- Grips a straight run of toothed belt against a clamp's flat face, without slip, at up to 48 N along the belt.
- Measure inward from the clamp's face, and forward from its rear end.
- Clamp: two M2.5 screws come through it, 2.4 mm forward and 12 mm apart along the belt.
- Belt: lies 5 to 11 mm forward, its back on the clamp's face. Back 0.82 mm thick; 3 mm pitch; round teeth of 1 mm radius, centred 0.9 mm inward. One tooth lies midway between the screws.
- A fixed rib runs 4.6 mm inward, and a fixed ledge 12.5 mm forward; the jaw travels past both.
- At assembly it goes through a gap in the ledge, whose rounded corners narrow it inward: 29.3 mm long at 2 mm from the clamp's face, 25 mm at 4 mm.
- 1,000 a year, dry and clean.

Between the clamp's face and the rib there are 4.6 mm, so the jaw is 4 mm thick and runs past with 0.6 to spare. It is 11.5 mm wide, 1 mm short of the ledge, and 22 mm long, which passes the gap with 1.5 mm to spare at each end, where its inner face meets the rounded corners.

Screws cannot go through the belt. They take hold in a heel 4.8 mm wide beside it, with M2.5 threads through the full 4 mm. The heel seats metal to metal on the clamp, so the squeeze does not depend on how hard the screws are tightened. The rest of the face lies 0.7 mm back from the clamp. The belt's 0.82 mm back is thus pinched by 0.12 mm, or 15%.

Seven grooves share the pull: 48 / 7 is about 7 N a tooth. They are drilled as whole 2 mm holes and then milled open, which gives the round tooth form with a stock drill. That suits 6061, which holds the threads well enough for two small screws.

The model, in CadQuery:

```python
"""Belt jaw. Its heel seats on the clamp; the belt's teeth lie in its grooves.

x runs forward from the clamp's rear end, and z along the belt from midway between the screws.
The clamp's face is at y = 7.6, and inward is -y.
"""

import cadquery as cq

BELT_PITCH = 3
BELT_BACK = 7.6
TOOTH_R = 1
TOOTH_AT = 6.7
JAW_L, JAW_H, JAW_BACK, JAW_HEEL, JAW_GROOVES = 22, 11.5, 3.6, 4.8, 7
JAW_FACE = 6.9  # with its heel seated, the jaw squeezes the belt's back by 15%
JAW_SCREWS, JAW_SCREW_X = (-6, 6), 2.4


def jaw_grooves():
    return [(k - (JAW_GROOVES - 1) / 2) * BELT_PITCH for k in range(JAW_GROOVES)]


jaw = (
    cq.Workplane("XY")
    .polyline([
        (0, JAW_BACK),
        (JAW_H, JAW_BACK),
        (JAW_H, JAW_FACE),
        (JAW_HEEL, JAW_FACE),
        (JAW_HEEL, BELT_BACK),
        (0, BELT_BACK),
    ])
    .close()
    .extrude(JAW_L / 2, both=True)
)
grooves = (
    cq.Workplane("YZ", origin=(JAW_HEEL, 0, 0))
    .pushPoints([(TOOTH_AT, z) for z in jaw_grooves()])
    .circle(TOOTH_R)
    .extrude(JAW_H - JAW_HEEL)
)
screws = (
    cq.Workplane("XZ", origin=(0, BELT_BACK, 0))
    .pushPoints([(JAW_SCREW_X, z) for z in JAW_SCREWS])
    .circle(2.5 / 2)
    .extrude(BELT_BACK - JAW_BACK)
)

result = jaw.cut(grooves).cut(screws)
```
